Two people carry our 32 kg boat by a handle on each side; please design that handle. It bridges a recess in the hull, which is moulded polyethylene.

Take the handle's middle as datum, x along the boat, y outboard, z up. The recess's end walls cross the x axis at ±142.5 mm. They splay outward by 33° from y in plan, and lean apart with 3° of draft toward the top. The recess's back wall is at y -39 and its floor at z -35. The deck is at z 22.

One hand pulls up with 300 N. Fingers, perhaps gloved, come from outboard and close round it. It sees salt water and sun. The joint to the hull must not need a hole through the skin. We need 240 a year.

Without a hole in the skin, the handle has to be welded to the hull, so it's the same polyethylene. I saw it from 40 × 28 mm bar with its long edges rounded by 5 mm. Each end gets a compound mitre that follows the recess's 33° splay and its draft, so it meets the wall over its whole face.

A 40 mm bar is too thick to close a hand round. The inner edge is routed to a 700 mm radius, which leaves 25 mm at the middle and widens again to about 37 mm at the ends, where the weld needs it. Fingers get 34 mm behind the bar. Under it, a floor at z -35 leaves 21 mm, which is too tight for gloves: a thick finger measures about 20 mm, and a work glove adds some 5 mm. So I ask the hull's designer to drop the recess's floor 9 mm, to z -44, before the mould is made, which gives 30 mm. The recess's walls run on down at the same draft, so they meet the bar's ends where they did. The foam inside the hull under the recess has to be cut 9 mm lower too. That costs about a litre of it, and leaves the flooded boat some 6 kg of lift to spare.

Taken as a simple beam, 300 N over 285 mm gives 21 N m. The rounded waist has a section modulus of about 3,000 mm³, so the stress is 7 MPa, well under HDPE's yield of some 25 MPa.

The part in CadQuery (millimetres):

```python
"""Grip bar."""

import math
import cadquery as cq

GRIP_HALF = 115
GRIP_BACK = 196
GRIP_FLOOR = 188  # the height at which the recess's plan is measured; its floor is to lie 9 lower, to let gloved fingers under the bar
GRIP_FLARE = 33
GRIP_DRAFT = 3
BAR_Y, BAR_Z, BAR_W, BAR_H, BAR_R = 235, 223, 40, 28, 5  # a bar of its own, welded in: a two-part mould can't form the gap under it
BAR_WAIST, BAR_SWEEP_R = 25, 700  # its inner edge sweeps out into the hull at both ends
SIDES = (1, -1)  # the bar's two ends, along x
BAR_HALF = GRIP_HALF + (BAR_Y - GRIP_BACK) * math.tan(math.radians(GRIP_FLARE)) + (BAR_Z - GRIP_FLOOR) * math.tan(math.radians(GRIP_DRAFT)) / math.cos(math.radians(GRIP_FLARE))
BAR_BEVEL = math.degrees(math.atan(math.tan(math.radians(GRIP_DRAFT)) / math.cos(math.radians(GRIP_FLARE))))


def facing(origin, way):
    return cq.Plane(origin=origin, normal=way)


BAR_SWEEP_Y = BAR_W / 2 - BAR_WAIST - BAR_SWEEP_R

mitre, bevel = math.tan(math.radians(GRIP_FLARE)), math.tan(math.radians(BAR_BEVEL))
blank_half = BAR_HALF + BAR_W
blank_y = BAR_SWEEP_Y + math.sqrt(BAR_SWEEP_R**2 - blank_half**2)

bar = (
    cq.Workplane("XY")
    .moveTo(-blank_half, blank_y)
    .threePointArc((0, BAR_W / 2 - BAR_WAIST), (blank_half, blank_y))
    .lineTo(blank_half, BAR_W / 2)
    .lineTo(-blank_half, BAR_W / 2)
    .close()
    .extrude(BAR_H / 2, both=True)
    .edges("|X or %CIRCLE")
    .fillet(BAR_R)
)
for end in SIDES:
    waste = (
        cq.Workplane(facing((end * BAR_HALF, 0, 0), (end, -mitre, -bevel)))
        .rect(4 * BAR_W, 4 * BAR_W)
        .extrude(2 * BAR_W)
    )
    bar = bar.cut(waste)

result = bar
```
